A cabinet door of 2 mm steel sheet bows away from its seal, and IP54 depends on that seal. Design what keeps it flat.

From the lower hinge-side corner, the door is 527 wide and 860 high, with its upper free corner cut off at 45 degrees from (527, 638) to (305, 860). Hinges are at heights of 104 and 696. Latches are at (482, 75) and (482, 492); keep 45 mm clear round each. The hollow seal runs round the edge, pushes with 35 N per metre and is squeezed by 1.5 mm. The part sits on the door's inner face, passes through an opening 15 mm smaller than the door all round, and may stand 35 mm deep. It is coated together with the door. 100 a year.

The weak place is above the upper latch, where some 300 mm of door has nothing to pull it in. About 17 N of seal force acts there. Square steel tube of 20 x 1.5 has 5,830 mm⁴, so it gives 17 x 300³ / (3 x 210,000 x 5,830) = 0.1 mm, small beside the 1.5 mm squeeze. A 100 mm strip of the bare sheet would bend almost ninety times as far.

The tube follows the door's outline as one frame, including the sloped corner, and stays 52 mm from the latches. Three right-angle bends and two of 45 degrees share one 60 mm radius, three times the tube's width, so one bending tool makes them all. The ends stop 45 mm apart in the lower run, so no joint has to be fitted. S235 can be stitch-welded to the door and coated with it.

The part in CadQuery (millimetres):

```python
"""Door stiffener. A frame bent from square tube; it keeps the door flat against its gasket.

The door's lower hinge-side corner lies at x = 230, y = 220, and y runs up the door.
Its inner face is z = 0, and the tube stands from there to z = -20, into the cabinet.
"""

import cadquery as cq

STIFFENER, STIFFENER_R = (20, 1.5), 60  # square tube and its wall
STIFFENER_PATH = ((490, 275), (650, 275), (650, 880), (505, 1025), (285, 1025), (285, 275), (445, 275))

size, wall = STIFFENER
path = cq.Wire.makePolygon([cq.Vector(x, y, -size / 2) for x, y in STIFFENER_PATH]).fillet(STIFFENER_R)
section = cq.Plane(origin=(*STIFFENER_PATH[0], -size / 2), xDir=(0, 1, 0), normal=(1, 0, 0))

outside = cq.Sketch().rect(size, size).vertices().fillet(2 * wall).reset()
inside = cq.Sketch().rect(size - 2 * wall, size - 2 * wall).vertices().fillet(wall).reset()

bore = cq.Workplane(section).placeSketch(inside).sweep(path)
stiffener = cq.Workplane(section).placeSketch(outside).sweep(path).cut(bore)

result = stiffener
```
